Three sliding axes each find home when a small vane enters a slotted optical sensor. I want one vane for all three, 600 a year.

It goes on the edge of an 8 mm plate, which is free for 25 mm behind the datum. Datum: a point on that edge, 4 mm from the plate's face that looks away from the sensor. Travel is along the edge, and ahead means towards the sensor. When the axis stands against its buffer, the sensor's beam is 5 mm ahead of the datum, and the sensor's body covers 2.5 to 7.5 mm. The beam must break 2.5 mm before the buffer.

Sideways from the datum, the sensor's slot opens at 5 mm and ends at 11.5 mm on two axes. On the third it opens at 2 mm and ends at 8.5 mm; there the plate ends at the datum, and its edge is 9 mm thick, with the extra 1 mm on the sensor's side. The slot is 6 mm wide, centred 0.5 mm above the plate's edge.

The slot's centre lies 0.5 mm above the edge, so a flat vane of 1 mm sheet runs exactly in its middle, with 2.5 mm free on each side. No bend is needed: the part is laser-cut from 304 and tumbled.

The blade ends 7.5 mm ahead of the datum, 2.5 mm past the beam at the buffer, which is the early trip that was asked for.

Its sideways reach has to suit both sensor positions. At 8 mm it enters the deeper-set slots by 3 mm and stays 0.5 mm off the floor of the third. That 0.5 mm is the tightest place.

The foot is 24 x 8 mm, as wide as the 8 mm plates, with two 3.4 mm holes 12 mm apart. On M3 screws their play still lets the vane turn by 1.9°, which moves the blade's tip up to 0.65 mm sideways, enough to touch the floor of the third slot. So the foot must be held flush with the plate's face away from the sensor while its screws are tightened.

The model, in CadQuery:

```python
"""Flag."""

import cadquery as cq

SKIN = 1  # sheet thickness
PLATE_T = 8
FLAG_FOOT, FLAG_BLADE, FLAG_REACH, FLAG_HOLES = 24, 7.5, 4, (-6, -18)
THREADS = {2.5: (0.45, 2.05, 2.9), 3: (0.5, 2.5, 3.4), 4: (0.7, 3.3, 4.5), 5: (0.8, 4.2, 5.5)}  # pitch, tap drill, clearance hole

result = (
    cq.Workplane("XY")
    .polyline(
        [
            (-FLAG_FOOT, -PLATE_T / 2),
            (0, -PLATE_T / 2),
            (0, 0),
            (FLAG_BLADE, 0),
            (FLAG_BLADE, PLATE_T / 2 + FLAG_REACH),
            (-2, PLATE_T / 2 + FLAG_REACH),
            (-2, PLATE_T / 2),
            (-FLAG_FOOT, PLATE_T / 2),
        ]
    )
    .close()
    .pushPoints([(x, 0) for x in FLAG_HOLES])
    .circle(THREADS[3][2] / 2)
    .extrude(SKIN)
)
```
